Inside a small round robot, this part holds both gearmotors down and carries the cell. Millimetres from the robot's centre on the ground: x forward, y left, z up.

- Motors, 6 diameter, lie along y at x = ±3.1, z = 6, half sunk in a floor whose top is z = 6. Their leads rise at (3.1, −8.9) and (−3.1, 8.9).
- The bore is 23.2, with flat walls at y = ±9.5.
- Screws, 2 × 7 with heads 3.8 × 1.6, stand at ±(9.3, 0.3) and ±(8.3, 4.3). Their tips stay above z = 1.5.
- Contact pins, 0.8 diameter, rise at (8.5, −4.3) and (−8.5, 4.3), each with a 1.8 diameter receptacle whose underside is at z = 8.8. The rear pin moves 0.6 up and 0.8 down, where it must stop.
- A 1.7 diameter spring round the rear pin pushes up at z = 7.2.
- Pad and cell, 6.8 thick together, lie on top and stay below z = 19.5, clear of the screws.
- Make 14 a year.

The plate must press on the motors, not on the floor. Its underside therefore lies at z = 6.4, and the 0.4 mm gap stays open when the screws are tight. Tighten them to 0.02 N m over their running torque, and no more: only the flanges' stiffness keeps the gap open. Two arches of 3 mm radius fit the motors.

It is powder printed in PA12, saddle down, so that the screw holes come out round. At 22.6 mm across and 18.4 mm over its flats, it clears bore and walls by 0.3 mm.

The saddle is 12.4 mm wide and tops out at z = 11.6, 2.6 mm above the motors. The screw flanges are also 2.6 mm thick and meet it in 1.8 mm fillets, with flat seats cut for the heads. These end at z = 10.6, 1 mm below the saddle's top, so the cell can't rest on them.

The receptacles' pockets have their floor at z = 8, which stops the rear pin after 0.8 mm. Both pin guides have a spring seat, so the plate fits either way round. Two edge notches let the motor leads up.

CAD program (CadQuery, mm):

```python
"""Chassis plate."""

import cadquery as cq

LAYER = 0.2  # of the charging base's print, not of this part's
GROOVE_FLOOR = LAYER
RAIL_T = 0.1
WHEEL_D = 12
AXLE_Z, AXLE_X = WHEEL_D / 2, 3.1  # the left axle lies ahead of the centre, the right one behind
MOTOR_D = 6
WELL_Y = 10.4
CUSP_Z = 1.6  # the thin ridge between the two arches is cut back to this height above the axles
BALL_D, BALL_X, BALL_Y = 4.76, 8.5, 4.3
BALL_Z = GROOVE_FLOOR + RAIL_T + BALL_D / 2
PIN_HEAD_T = 0.6
PIN_HOLE_D = 1.2
BALL_MAGNET_L = 3
BALL_FLOOR = 0.9
BALL_MAGNET_Z = BALL_FLOOR - BALL_D / 2  # from the ball's centre, like the top of the pin's head
PIN_Z = BALL_MAGNET_Z + BALL_MAGNET_L + PIN_HEAD_T
PLATE_D, PLATE_HALF_W, CLAMP_GAP = 22.6, 9.2, 0.4
PLATE_Z, FLANGE_Z, SADDLE_Z, SADDLE_W = AXLE_Z + CLAMP_GAP, 9, 11.6, 12.4
FOOT_R, SPOT_FACE_D = 1.8, 4.3  # fillet at the saddle's foot, and the screws' seats in it
POCKET_Z, POCKET_W = 8, 3  # floor and width of the receptacles' pockets
LEAD_NOTCH_W, LEAD_NOTCH_DEPTH = 3.4, 1.4
SCREW_HOLE_D = 2.2
SCREWS = [(s * x, s * y) for s in (1, -1) for x, y in ((9.3, 0.3), (8.3, 4.3))]
BALLS = [(BALL_X, -BALL_Y), (-BALL_X, BALL_Y)]
SPRING_Z = BALL_Z + PIN_Z
SPRING_SEAT_Z, SPRING_SEAT_D = POCKET_Z - 0.8, 2.2
SPRING_L = SPRING_SEAT_Z - SPRING_Z


def level(z):
    """The horizontal workplane at height z."""
    return cq.Workplane("XY", origin=(0, 0, z))


lead_notches = (
    level(PLATE_Z)
    .pushPoints([(AXLE_X, -PLATE_HALF_W), (-AXLE_X, PLATE_HALF_W)])
    .rect(LEAD_NOTCH_W, 2 * LEAD_NOTCH_DEPTH)
    .extrude(SADDLE_Z - PLATE_Z)
    .edges("|Z")
    .fillet(0.5)
)
plate = (
    level(PLATE_Z)
    .circle(PLATE_D / 2)
    .extrude(SADDLE_Z - PLATE_Z)
    .intersect(level(0).box(2 * PLATE_D, 2 * PLATE_HALF_W, 2 * SADDLE_Z, centered=(True, True, False)))
    .cut(lead_notches)
)

# The saddle over the motors stands between two screw flanges
beside_saddle = (
    cq.Workplane("XY")
    .box(PLATE_D, 2 * WELL_Y, SADDLE_Z, centered=(False, True, False))
    .edges("|Y")
    .fillet(FOOT_R)
    .translate((SADDLE_W / 2, 0, FLANGE_Z))
)
plate = plate.cut(beside_saddle).cut(beside_saddle.rotate((0, 0, 0), (0, 0, 1), 180))

motors = (
    cq.Workplane("XZ")
    .pushPoints([(AXLE_X, AXLE_Z), (-AXLE_X, AXLE_Z)])
    .circle(MOTOR_D / 2)
    .extrude(WELL_Y, both=True)
)
plate = plate.cut(motors)
plate = plate.cut(level(AXLE_Z).box(2 * AXLE_X, PLATE_D, CUSP_Z, centered=(True, True, False)))

plate = plate.cut(level(0).pushPoints(SCREWS).circle(SCREW_HOLE_D / 2).extrude(2 * SADDLE_Z))
plate = plate.cut(level(FLANGE_Z).pushPoints(SCREWS).circle(SPOT_FACE_D / 2).extrude(SADDLE_Z))

# Pockets of the receptacles, open to the rim
pockets = (
    level(POCKET_Z)
    .pushPoints([(BALL_X + POCKET_W / 2, -BALL_Y), (-BALL_X - POCKET_W / 2, BALL_Y)])
    .slot2D(2 * POCKET_W, POCKET_W)
    .extrude(SADDLE_Z - POCKET_Z)
)
plate = plate.cut(pockets)

# Guides of the balls' pins, each with a seat for the spring, so that the plate fits either way round
guides = level(SPRING_SEAT_Z).pushPoints(BALLS)
plate = plate.cut(guides.circle(SPRING_SEAT_D / 2).extrude(-SPRING_L, combine=False))
plate = plate.cut(
    level(SPRING_SEAT_Z).pushPoints(BALLS).circle(PIN_HOLE_D / 2).extrude(SPRING_L)
)

result = plate
```
